Each of five body segments of a toy centipede needs an armoured back, a million pieces a year. Datum: the segment's upright pivot axis, at floor level. The back closes a tub whose rim is 15 mm up and 39 mm wide. Two 2 mm screws come from below, 12 mm behind the axis and 13.2 mm to each side, through the ears of a coloured hood, whose tops are 11 mm up. The hood, 22.4 mm wide and with its top 28.2 mm up, should stay visible. Behind, at 29 mm and 23.5 mm up, a loose 14 mm cross pin sits in two posts that end 7 mm from the middle; it must not wander out. A knuckle 6 mm wide, and 6.4 mm across its round rear end, swings up about it by 47 degrees, where the backs of neighbouring segments should meet. Beside the knuckle, two coil springs 5.6 mm across sit round the pin, between the posts. Children press on it with up to 133 N.

At a million a year this is a moulded ABS shell. It is faceted, with 1.4 mm walls, and raised plates give the armour. One window in front and two behind show the hood. They open upward, so the mould's halves shut on each other there and no slide is needed.

Two 4.2 mm bosses reach down to the hood's ears, so the same two screws clamp base, hood and cover.

At the rear, the shell is open for the posts, with a slot at least 6.7 mm wide for the knuckle's 6.4 mm end. A cheek stands about 0.2 mm outside each end of the cross pin, so the pin needs no head or clip.

A ridge along the top carries a fin behind and a fork in front. In the curled body a fin meets the next back and ends the fold. The press load on the windowed shell, with its hollow ridge, is to be tested.

The ridge is hollow from below, as far as the fork's root, with walls of 1.4 to 2 mm. Solid, it would be up to 4.8 mm thick, over three times the shell's walls, and would sink and cool slowly. The fork and the fin's foot stay solid, up to about 2.7 mm thick, so the first mouldings must be checked for sinks there.

The part in CadQuery (millimetres):

```python
"""Cage."""

import math
import cadquery as cq

WALL, DRAFT, SHUT_OFF = 1.4, 0.75, 3  # the rear slot leans by the larger angle, as the mould's halves shut on each other along it; the windows' edges lean by the smaller
SLOPE, LEAN = math.tan(math.radians(DRAFT)), math.tan(math.radians(SHUT_OFF))
PILOT = 1.6
BOSS = 4.2
PITCH = 36.5
CURL_AHEAD, CURL_Z = 7.5, 23.5  # the cross pin: how far ahead of the next segment's pivot axis, which is PITCH behind this one's, and how high
CURL_X = CURL_AHEAD - PITCH
SEAM = 15
FLANK = 19.5
CAGE_FRONT = [(2.5, 6, SEAM), (1.5, 11.5, SEAM), (-0.9, 16.8, SEAM), (-3, FLANK, SEAM), (1.6, 6, 19.5), (0.6, 11.5, 20), (-2, 16, 20.5), (-5.5, 18.3, 19.5), (-4, 11, 24.6), (-13, 4, 30.4)]
CAGE_REAR = [(-21, FLANK, SEAM), (-29, 11.6, SEAM), (-33.4, 7.4, SEAM), (-19.8, 18.3, 19.5), (-28.4, 10.2, 25), (-32.9, 6.6, 28), (-30.5, 4, 31.6)]
CAGE_UNDERCUT = [(-27.5, SEAM), (-33.5, 24)]
FRONT_WINDOW = [(5, 4.8), (-0.4, 4.8), (-6.1, 10.7), (-11.8, 10.7), (-16.5, 3.9)]
REAR_WINDOW = [(-26.4, 4.3), (-25.6, 7.4), (-18.4, 12.6), (-15.8, 12.2), (-22.4, 4.3)]
FRAME = [[(-20.2, 18.2), (-18.6, 13.6), (-26.4, 7.2), (-28.3, 10.6)], [(-28.6, 10.5), (-26.5, 7), (-27.6, 4.1), (-32.4, 4.3), (-32.6, 6.8)],
         [(-20.6, 18.4), (-11, 18.4), (-11, 15.6), (-18.8, 13.9)], [(-11.4, 18.2), (-11, 15.8), (-6, 11.3), (-1.2, 12.4), (-1.9, 15.9), (-4.6, 18.2)],
         [(-6, 11), (-0.3, 5.2), (1.3, 6.1), (0.2, 10.2)]]
STRUT = [(-22.2, 3.6), (-16.8, 3.6), (-11.7, 11.2), (-7.6, 11.4), (-11.3, 15.2), (-13.6, 14.4)]
GILLS = (-15, -12.7, -10.4, -8.1)
RIDGE = [(-30.5, 4, 30.6), (-30.3, 3.7, 33.4), (-30.2, 0, 35), (-13, 4, 28.9), (-13.2, 3.7, 31.4), (-13.2, 0, 32.8)]
RIDGE_ROOM = [(-29.1, 2.6, 28), (-28.9, 2.4, 32.2), (-28.9, 0, 33.3), (-12.2, 2.6, 28), (-12.4, 2.4, 30.3), (-12.4, 0, 31)]  # at least WALL inside the ridge and the fork's root, and open below
RIDGE_STEP, CORNER_PLATE, CORNER_STUD = (-18.4, -13.2, 4.5), [(-0.6, 12.9), (-1.9, 16.9), (0.6, 12.6)], (-1.1, 14.6)
FORK = [(-14, 3.9, 28.9), (-14, 3.6, 31.3), (-14, 1.2, 32.2), (-1.2, 3.9, 35.4), (-1.8, 3.6, 37.4), (-2, 1.2, 38)]
FORK_SLOT = [(-10, 0, 26), (-8, 1.5, 26), (2, 1.5, 26), (-12.6, 0, 40), (-10, 1.9, 40), (2, 1.9, 40)]
FIN = [(-18.5, 1.3, 32), (-30.4, 1.3, 32.4), (-34.6, 0.9, 42), (-34, 0.7, 43.6), (-32.6, 0.7, 43.2), (-20.5, 0.9, 35.4)]
LINK_SCREW = (-12, 13.2)
ROLLER_D = 18
DECK, EAR = ROLLER_D / 2, 2
TOWER_IN = 5.4
TOWER_OUT = 7
TOWER_EYE = 2.3


def both(*solids):
    """The solids and their mirror images."""
    return [*solids, *(solid.mirror("XZ") for solid in solids)]


def sides(points):
    """The left half of an outline, and its right half."""
    return [*points, *((p[0], -p[1], *p[2:]) for p in reversed(points) if p[1])]


def inset(outline, by):
    corners = [cq.Vector(*p) for p in outline]
    edges = list(zip(corners, corners[1:] + corners[:1]))
    turn = math.copysign(1, sum(a.cross(b).z for a, b in edges))
    inward = [cq.Vector(0, 0, turn).cross(b - a).normalized() for a, b in edges]
    moved = [p + (m + n) * (by / (1 + m.dot(n))) for p, m, n in zip(corners, inward[-1:] + inward, inward)]
    return [(p.x, p.y) for p in moved]


def tiers(outline, *levels):
    """A solid through the outline, drawn in by so much at each (z, by)."""
    return cq.Solid.makeLoft([cq.Wire.makePolygon([cq.Vector(x, y, z) for x, y in inset(outline, by)], close=True) for z, by in levels], True)


def pad(outline, root, tip, slope=SLOPE):
    """A drafted prism that has the outline at its tip."""
    return tiers(outline, (root, -abs(tip - root) * slope), (tip, 0))


def rib(x0, x1, y0, y1, root, tip, slope=SLOPE):
    return pad([(x0, y0), (x1, y0), (x1, y1), (x0, y1)], root, tip, slope)


def post(x, y, d, root, tip):
    """A drafted boss or core pin, d across at its tip."""
    return cq.Solid.makeCone(d / 2 + abs(tip - root) * SLOPE, d / 2, abs(tip - root), cq.Vector(x, y, root), cq.Vector(0, 0, tip - root))


def across(profile, y0, y1):
    """A side profile of (x, z), drawn across from y0 to y1."""
    return cq.Workplane("XZ", origin=(0, y0, 0)).polyline(profile).close().extrude(y0 - y1).val()


def facets(points):
    """The convex solid that spans the points."""
    points = [cq.Vector(*p) for p in points]
    planes = {}  # the points on each outer plane, and its normal
    for i, a in enumerate(points):
        for j, b in enumerate(points[:i]):
            for c in points[:j]:
                normal = (b - a).cross(c - a)
                if normal.Length < 1e-6:
                    continue
                normal = normal.normalized()
                level = normal.dot(a)
                heights = [normal.dot(p) - level for p in points]
                if min(heights) > -1e-6 or max(heights) < 1e-6:
                    planes[frozenset(k for k, h in enumerate(heights) if abs(h) < 1e-6)] = normal
    faces = []
    for members, normal in planes.items():
        # a corner is where three planes or more meet
        corners = [points[k] for k in sorted(members) if sum(k in other for other in planes) > 2]
        middle = sum(corners, cq.Vector(0, 0, 0)) * (1 / len(corners))
        plane = cq.Plane(middle, None, normal)

        def angle(p):
            local = plane.toLocalCoords(p)
            return math.atan2(local.y, local.x)

        faces.append(cq.Face.makeFromWires(cq.Wire.makePolygon(sorted(corners, key=angle), close=True)))
    return cq.Solid.makeSolid(cq.Shell.makeShell(faces))


def room(solid, wall):
    """The room inside a faceted solid, open below."""
    for face in solid.Faces():
        normal = face.normalAt()
        if normal.z > 0:
            plane = cq.Plane(face.Center() - normal * wall, None, normal)
            solid = solid.cut(cq.Workplane(plane).box(200, 200, 100, centered=(True, True, False)).val())
    return solid


def height(solid, x, y):
    """The top of a faceted solid at (x, y)."""
    planes = [(face.Center(), face.normalAt()) for face in solid.Faces()]
    return min(c.z - (n.x * (x - c.x) + n.y * (y - c.y)) / n.z for c, n in planes if n.z > 1e-6)


def plate(on, outline, rise, bevel=0.7, sunk=0.9):
    """A bevelled armour plate on a shell."""
    top = inset(outline, bevel) + [tuple(sum(v) / len(outline) for v in zip(*outline))]
    return facets([(x, y, height(on, x, y) - sunk) for x, y in outline] + [(x, y, height(on, x, y) + rise) for x, y in top])


def pilot(x, y, mouth, end):
    """A drafted hole for a thread-forming screw, of the pilot size at half its depth."""
    return post(x, y, PILOT - abs(end - mouth) * SLOPE, mouth, end)


def tower_post(grow=0.0):
    """The left post for the cross pin, without its bore; with grow, the room for it in the cover."""
    back, front, inner, outer, top = CURL_X - TOWER_EYE - grow, CURL_X + TOWER_EYE + grow, TOWER_IN - grow, TOWER_OUT + grow, CURL_Z + TOWER_EYE + grow
    corners = [across([(x, top - 1.3), (x - k * 1.3, top), (x - k * 1.3, top + 1), (x + k, top + 1), (x + k, top - 2.3)], 0, 10) for x, k in ((back, -1), (front, 1))]
    return pad([(back, inner), (front, inner), (front, outer), (back + 0.7, outer), (back, outer - 0.8)], SEAM - 1, top).cut(*corners)


def armour(on):
    """The raised frame, the strut, the gills and the riveted corner."""
    gills = [[(x - 0.9, 19.15), (x + 0.2, 19.15), (x + 1, 18.4), (x - 0.1, 18.4)] for x in GILLS]
    rivet = [(CORNER_STUD[0] + 0.6 * math.cos(k * math.pi / 4), CORNER_STUD[1] + 0.7 * math.sin(k * math.pi / 4)) for k in range(8)]
    corner = [plate(on, CORNER_PLATE, 0.8, 0.2, 0.2), plate(on, rivet, 1.8, 0.2, 0.2)]
    return both(*(plate(on, outline, 1.3, 1) for outline in FRAME), plate(on, STRUT, 0.8, 0.8), *(plate(on, outline, 1, 0.2, 0.2) for outline in gills), *corner)


def inside_cover(shell, solids):
    """Bosses and ribs, which end in the cover's wall."""
    limit = room(shell, WALL / 2).fuse(cq.Solid.makeBox(60, 50, SEAM, cq.Vector(-40, -25, 0)))
    return [piece for solid in solids for piece in solid.intersect(limit).Solids()]


def ridge_step(ridge):
    """The ridge is wider just behind the fork."""
    back, front, half = RIDGE_STEP
    return facets(sides([(x, y, height(ridge, x, 3.6) + up) for x in (back, front - 0.1) for y, up in ((half, -2), (half - 0.3, 0), (2.6, 0.5))]))


def fork():
    return facets(sides(FORK)).cut(facets(sides(FORK_SLOT)))


shell = facets(sides(CAGE_FRONT + CAGE_REAR))
body = shell.fuse(*armour(shell)).clean()
body = body.cut(room(shell, WALL), pad(sides(FRONT_WINDOW), 34, SEAM - 1), *both(pad(REAR_WINDOW, 34, 21))).clean()

# the screw bosses
foot = DECK + EAR
body = body.fuse(*inside_cover(shell, both(post(*LINK_SCREW, BOSS, 30, foot)))).clean()
body = body.cut(*both(pilot(*LINK_SCREW, foot, 19.6))).clean()

# the open rear, room for the springs and the posts, and the cheeks that straddle the posts and keep the cross pin in
cheek = facets([(CURL_X + k * half, y, z) for k in (-1, 1) for half, y, z in ((1.4, TOWER_OUT + 0.6, CURL_Z - 1.6), (1.4, 11, CURL_Z - 1.6), (1.4, TOWER_OUT + 0.2, CURL_Z - 1), (1.55, TOWER_OUT + 0.05, 33), (1.55, 11, 33))])
body = body.fuse(*inside_cover(shell, both(cheek))).clean()
body = body.cut(
    across([*CAGE_UNDERCUT, (-40, 24), (-40, SEAM - 1), (CAGE_UNDERCUT[0][0], SEAM - 1)], -15, 15),
    rib(-40, -31.25, -3.35, 3.35, 34, SEAM, LEAN),
    rib(CURL_X - 2.9, CURL_X, -TOWER_IN, TOWER_IN, SEAM, 27),
    *both(tower_post(0.15)),
).clean()

ridge = facets(sides(RIDGE))
body = body.fuse(ridge, ridge_step(ridge), fork(), facets(sides(FIN))).clean()
body = body.cut(facets(sides(RIDGE_ROOM))).clean()  # last, as the fin's foot reaches into it

result = cq.Workplane(obj=body)
```
